On top of a toy robot's head a lamp flashes in time with the music. It needs a coloured cover that spreads the light and shields the lamp.

Heights are from the floor of the cover's seat:

- the seat is a round recess in the black crown base, 24.7 mm across and about 3 mm deep;
- a 5 mm LED stands on the axis and reaches 6.2 mm up;
- the cover is the highest point of the toy, so it takes the knock when the robot falls on its head;
- a child must not be able to pull it off with 90 N;
- 100,000 are needed a year.

A fall on the head lands here, so I choose tinted polycarbonate, injection moulded. The outside is 24.6 mm across, which leaves 0.05 mm all round in the seat for glue. The straight foot is 4 mm high, so it fills the recess, and a dome rises from it to 11.4 mm. With a bond about 3 mm high round the foot, a 90 N pull makes 90/(π x 24.6 x 3) = 0.4 MPa, a modest load for a glued joint, though the joint still has to be tested.

The wall is 1.4 to 1.6 mm thick, so the colour looks even, and the inside clears the lamp by 3.8 mm. Smooth tinted plastic colours the light but hardly spreads it: under a smooth dome the lamp would show as a bright point. So I give the mould's core a fine matt texture over the dome, spark-eroded to about Ra 3 µm; the foot stays smooth. The inside of the dome leans at least 26° from the way the mould opens, so the texture comes free of it. The foot narrows by 0.08 mm on the radius toward the dome, and the inside is open below, so a plain two-part mould releases it. The gate is on the foot, which the base hides. Its stub must be trimmed flush, as the gap in the seat is only 0.05 mm. The texture is too fine to draw and the trimmed gate leaves no shape, so comments in the model call for both.

The model, in FreeCAD:

```python
"""Crown dome."""

import math

import FreeCAD as App
import Part
from FreeCAD import Vector

LENS_WALL = 1.4
DOME_D, DOME_EDGE_Z, DOME_SEAT_Z, HEIGHT = 24.6, 192.6, 188.6, 200


def dome_solid(inset):
    r, edge, top = DOME_D / 2 - inset, DOME_EDGE_Z - DOME_SEAT_Z - inset / 2, HEIGHT - DOME_SEAT_Z - inset
    foot = -1 if inset else 0
    rim = r - 0.08
    # the arc is level at the top, so its centre lies on the axis
    radius = (rim**2 + (top - edge) ** 2) / (2 * (top - edge))
    centre_z = top - radius
    half = math.atan2(rim, edge - centre_z) / 2
    middle = Vector(radius * math.sin(half), 0, centre_z + radius * math.cos(half))
    sides = Part.makePolygon([Vector(0, 0, top), Vector(0, 0, foot), Vector(r, 0, foot), Vector(rim, 0, edge)])
    arc = Part.Arc(Vector(rim, 0, edge), middle, Vector(0, 0, top)).toShape()
    profile = Part.Face(Part.Wire(sides.Edges + [arc]))
    return profile.revolve(Vector(0, 0, 0), Vector(0, 0, 1), 360)


dome = dome_solid(0)  # gate on the foot, trimmed flush
dome = dome.cut(dome_solid(LENS_WALL))  # fine matt texture over the dome, Ra 3 µm, to spread the light; smooth in the foot

result = dome
Part.show(result)
```
